Our rover drills a metre into dry soil and crust. The cutting end must bring up at least 3 cm³ from the bottom of the hole, separate from the spoil above. One a year, and it should be replaceable in the field.

It screws onto a 16 mm auger rod with an M6 stud, 10 mm long. A bought carbide tip, 16.2 mm wide, 8 mm high and 2.9 mm thick, is to be brazed in. Everything must pass a 16.5 mm guide tube.

Parked, the point is 5 mm above the tube's foot. A ring brush begins 62 mm above that foot and is 8 mm high; its bristles leave a bore of 10 mm. The rod then rises 60 mm, turning, and the brush must empty the whole sample.

The rod turns right-handed with up to 6 N m, under 100 N of thrust and 16 light hammer blows a second. A stuck rod is pulled with 400 N.

The sample rides in a flute of its own. It is 2.6 mm deep and 6 mm wide at only 8 mm lead, so it slopes 9° to 13° and cuttings tend to stay put. Capacity is 109 mm² x 6/8 x 44 mm = 3.6 cm³.

The brush fixes the length. At 56 mm the parked bit ends 1 mm below it; after the 60 mm rise the flute's start is 7.5 mm above it, so its whole length has been swept. The brush fixes the core too. A 9.2 mm core would hold 4.5 cm³, but the bristles would end 0.4 mm short of it, and could leave a skin of 12 mm² x 6/8 x 44 mm = 0.4 cm³. So the core is 10.8 mm and the neck below it 10.6 mm: the bristles overlap them by 0.4 and 0.3 mm, and sweep the flute down to its floor.

The 12 mm head has a 3 mm slot for the carbide, and two flats 10 mm apart let cuttings past. A 10.6 mm neck leads them into the flute. The body is 16 mm, just inside the hole the tip cuts.

I turn and flute it from quenched and tempered 42CrMo4, for blows and abrasion. The weakest place is the 10.8 mm core round the M6 thread: 6 N m gives about 27 MPa. The thread lets a worn bit be changed by hand tools.

The model, in build123d:

```python
"""Sampling bit. z runs up from the carbide's point, parked 5 mm above the tube's foot; the steel is turned to a tip at 1.5, and begins at 2.2 once slotted."""

import math
from build123d import *

PITCH = {2: 0.4, 3: 0.5, 4: 0.7, 5: 0.8, 6: 1, 8: 1.25, 12: 1, 22: 1, 25: 1.5}  # ISO metric threads; fine from 12
AUGER_D = 16
AUGER_STUD = 10
BIT_L, BIT_HEAD, BIT_FLATS, BIT_CORE, BIT_LEAD, BIT_FLUTE, BIT_SLOT = 56, 12, 10, 10.8, 8, 6, 3  # core and neck are thicker than the brush's bore of 10, so that its bristles reach them
BIT_NECK, BIT_NECK_L, FLUTE_START = 10.6, BIT_FLUTE + 1, BIT_HEAD + 0.5
TIP_H = 8
TIP_POINT = 3.5
TIP_PROUD = 1.5
BIT = [(0, TIP_PROUD), (AUGER_D / 2, TIP_PROUD + TIP_POINT), (AUGER_D / 2, BIT_HEAD), (BIT_NECK / 2, BIT_HEAD), (BIT_NECK / 2, BIT_HEAD + BIT_NECK_L), (AUGER_D / 2, BIT_HEAD + BIT_NECK_L),
       (AUGER_D / 2, BIT_L), (0, BIT_L)]
BOTTOM, TOP = (Align.CENTER, Align.CENTER, Align.MIN), (Align.CENTER, Align.CENTER, Align.MAX)


def outline(points, plane=Plane.XY):
    """A closed outline; a third number rounds that corner."""
    with BuildSketch(plane) as sketch:
        Polygon(*[p[:2] for p in points], align=None)
        for p in points:
            if len(p) > 2:
                fillet(sketch.vertices().sort_by_distance(p[:2])[0], p[2])
    return sketch.sketch


def chamfered(profile):
    """The corners (radius, z) of a turned profile; a third number chamfers that corner."""
    points = []
    for k, p in enumerate(profile):
        for q in (profile[k - 1], profile[(k + 1) % len(profile)]) if len(p) > 2 else (p,):
            share = p[2] / math.dist(p[:2], q[:2]) if len(p) > 2 else 0
            points.append((p[0] + (q[0] - p[0]) * share, p[1] + (q[1] - p[1]) * share))
    return points


def section(profile):
    return outline(chamfered(profile), Plane.XZ)


def drill(d, depth, places):
    with Locations(*places):
        Cylinder(d / 2, depth, align=TOP, mode=Mode.SUBTRACT)


def tap(m, depth, places):
    """A blind thread, with its core hole three pitches deeper."""
    drill(m, depth, places)
    drill(round(m - PITCH[m], 1), depth + 3 * PITCH[m], places)


def helical(profile, pitch, turns, lefthand=True):
    """A profile in the plane XZ, swept along a helix about z."""
    middle = profile.face().center()
    return Solid.sweep(profile.face(), Wire([Edge.make_helix(pitch, pitch * turns, middle.X, (0, 0, middle.Z), lefthand=lefthand)]), is_frenet=True)


flute = outline([(r, FLUTE_START + z) for r, z in ((BIT_CORE / 2, 0), (AUGER_D / 2 + 1, 0), (AUGER_D / 2 + 1, BIT_FLUTE), (BIT_CORE / 2, BIT_FLUTE))], Plane.XZ)
turn = helical(flute, BIT_LEAD, 1, lefthand=False)
with BuildPart() as bit:
    revolve(section(BIT), Axis.Z)
    tap(6, AUGER_STUD + 1, [Pos(0, 0, BIT_L)])
    Box(2 * AUGER_D, BIT_SLOT, TIP_H, align=BOTTOM, mode=Mode.SUBTRACT)
    with Locations(*[(0, side * (BIT_FLATS + AUGER_D) / 2) for side in (1, -1)]):
        Box(2 * AUGER_D, AUGER_D, BIT_HEAD, align=BOTTOM, mode=Mode.SUBTRACT)  # two flats let the cuttings past the head
    for k in range(math.ceil((BIT_L - FLUTE_START) / BIT_LEAD)):
        add(Pos(0, 0, k * BIT_LEAD) * turn, mode=Mode.SUBTRACT, clean=False)

result = bit.part
```
